We need a front cover for a rack cable duct, to hide the cords and come off by hand toward the aisle. It snaps over two rows of sprung steel fingers, 437 mm long overall.

Depths are from the duct's rear face, heights from its mid-plane, all unpainted and with the fingers where the cover must hold them. Free, each row stands 1.6 mm further out, paint included:

- Each row has a rounded crest of 2 mm outside radius, centred at depth 62.5 mm and height 40.3 mm, above and below.
- In front of the crest the heads slope inward at 45° and end at depth 68.7 mm. Behind it the fingers fall away at 50°.
- Four lugs, 9 mm wide and 1 mm thick, stand 2.5 mm square out of the heads at depth 65.2 mm, 210 mm either side of the middle.

Each row presses outward with about 30 N when the cover is on, and gives at 20 N/mm. Cords may push the cover outward with 40 N, spread along it. It must not slide lengthwise. Stay within 80 mm depth and 88.1 mm overall height. Indoor use, black, low cost, 20,000 a year.

The fingers supply the spring, so the cover only has to be stiff and hold its shape. It is a shallow channel of 1 mm DC01 steel, painted black. At this volume a progressive die makes the blank and all four folds.

The flanges lie on the 45° heads and set the front face at 70 mm depth. A 3.2 mm lip on each flange turns in behind the crests and catches 1.0 mm.

The lips slope at 35°. At a friction of 0.25, an even push must pass 2 × 30 × tan(35° + 14°) = 69 N before they climb, above the 40 N from the cords. At 50°, like the fingers behind the crest, that would be over 120 N and hard on the hand. Drawn at a corner, the cover peels off a few fingers at a time.

Four 10 mm notches take the lugs with 0.5 mm of play each way. They run out through the lips and leave 2 mm in front of each lug, so the cover can tilt while it is hooked on.

The part in FreeCAD (millimetres):

```python
"""Cover."""

from math import cos, radians, sin, tan

import FreeCAD as App
import Part
from FreeCAD import Vector

T = 1
BEND_R = 1  # inside radius of every fold
PANEL_H = 87.9
SLOTS, SLOT_W, FINGER_W = 15, 11, 17
SLOT_PITCH = SLOT_W + FINGER_W
DUCT_L = SLOTS * SLOT_PITCH + FINGER_W
PRELOAD = 1.3  # degrees
WALL, WALL_SLOPE = 50, -PRELOAD
NECK, NECK_SLOPE = 9, -35
STEP, STEP_SLOPE = 7, 50
HEAD, HEAD_SLOPE = 8.5, -45
LUG_W = 9
LUG_AT = 3.5  # its root, along the head from the crest
LUG_DX = DUCT_L - FINGER_W
DEPTH = 70
LIP, LIP_SLOPE = 3.2, 35  # catches 1 behind the crests, on a ramp that a hand can pull off
LIP_R = 1  # corners of the lips and notches
NOTCH_W = LUG_W + 1  # the notches for the lugs are open through the lips
NOTCH_PAST = 2.5  # from the middle of a lug to the foot of its notch: room for the cover to tilt
MID_R = BEND_R + T / 2


def way(slope):
    """Unit vector in the (y, z) section of the upper wall."""
    return Vector(0, cos(radians(slope)), sin(radians(slope)))


ROOT = Vector(0, T / 2, (PANEL_H - T) / 2)
KINK = ROOT + way(WALL_SLOPE) * WALL
GROOVE = KINK + way(NECK_SLOPE) * NECK
CREST = GROOVE + way(STEP_SLOPE) * STEP
PIVOT = CREST + way(HEAD_SLOPE) * (MID_R * tan(radians(STEP_SLOPE - HEAD_SLOPE) / 2)) - way(HEAD_SLOPE + 90) * MID_R
SEAT = PIVOT + way(HEAD_SLOPE + 90) * (MID_R + T)
RIDGE = SEAT - way(HEAD_SLOPE) * ((MID_R + T) * tan(radians(LIP_SLOPE - HEAD_SLOPE) / 2))
CREASE = RIDGE + way(HEAD_SLOPE) * ((DEPTH - T / 2 - RIDGE.y) / way(HEAD_SLOPE).y)
LIP_END = RIDGE - way(LIP_SLOPE) * LIP
LUG = CREST + way(HEAD_SLOPE) * LUG_AT
LUG_PLACES = [
    App.Placement(Vector(0, 0, 0), App.Rotation(Vector(0, 1, 0), turn))
    * App.Placement(Vector(x, LUG.y, LUG.z), App.Rotation(Vector(1, 0, 0), HEAD_SLOPE))
    for turn in (0, 180) for x in (-LUG_DX / 2, LUG_DX / 2)
]


def both_sides(line):
    """A whole line of the section, from its lower end to its upper end."""
    return [Vector(0, p.y, -p.z) for p in reversed(line)] + line


def fold(point, slope1, slope2, out):
    """The sharp corner of a fold, on the face of the sheet that is out from its middle."""
    return point + way((slope1 + slope2) / 2 + 90) * (out / cos(radians(slope2 - slope1) / 2))


def face_line(out):
    """The upper half of a face of the sheet, with sharp folds."""
    return [
        fold(CREASE, -90, HEAD_SLOPE, out),
        fold(RIDGE, HEAD_SLOPE, LIP_SLOPE, out),
        LIP_END + way(LIP_SLOPE + 90) * out,
    ]


def edges_at(part, points):
    """The edges with their middles at points of the section, on both sides."""
    found = []
    for edge in part.Edges:
        c = edge.CenterOfMass
        middle = Vector(0, c.y, abs(c.z))
        if any((middle - p).Length < 0.01 for p in points):
            found.append(edge)
    return found


OUTSIDE, INSIDE = face_line(T / 2), face_line(-T / 2)

outline = both_sides(OUTSIDE) + both_sides(INSIDE)[::-1]
section = Part.Face(Part.makePolygon(outline + outline[:1]))
section.translate(Vector(-DUCT_L / 2, 0, 0))
cover = section.extrude(Vector(DUCT_L, 0, 0))
cover = cover.makeFillet(BEND_R + T, edges_at(cover, OUTSIDE[:2]))
cover = cover.makeFillet(BEND_R, edges_at(cover, INSIDE[:2]))

# Notches for the lugs
notch = Part.makeBox(
    NOTCH_W, HEAD + LIP, 2 * (LIP + T),
    Vector(-NOTCH_W / 2, NOTCH_PAST - (HEAD + LIP), -(LIP + T)),
)
notch = notch.makeFillet(LIP_R, [e for e in notch.Edges if abs(e.tangentAt(e.FirstParameter).z) > 0.9])
for place in LUG_PLACES:
    cutter = notch.copy()
    cutter.Placement = place
    cover = cover.cut(cutter)
cover = cover.makeFillet(LIP_R, edges_at(cover, [LIP_END]))

result = cover
Part.show(result)
```
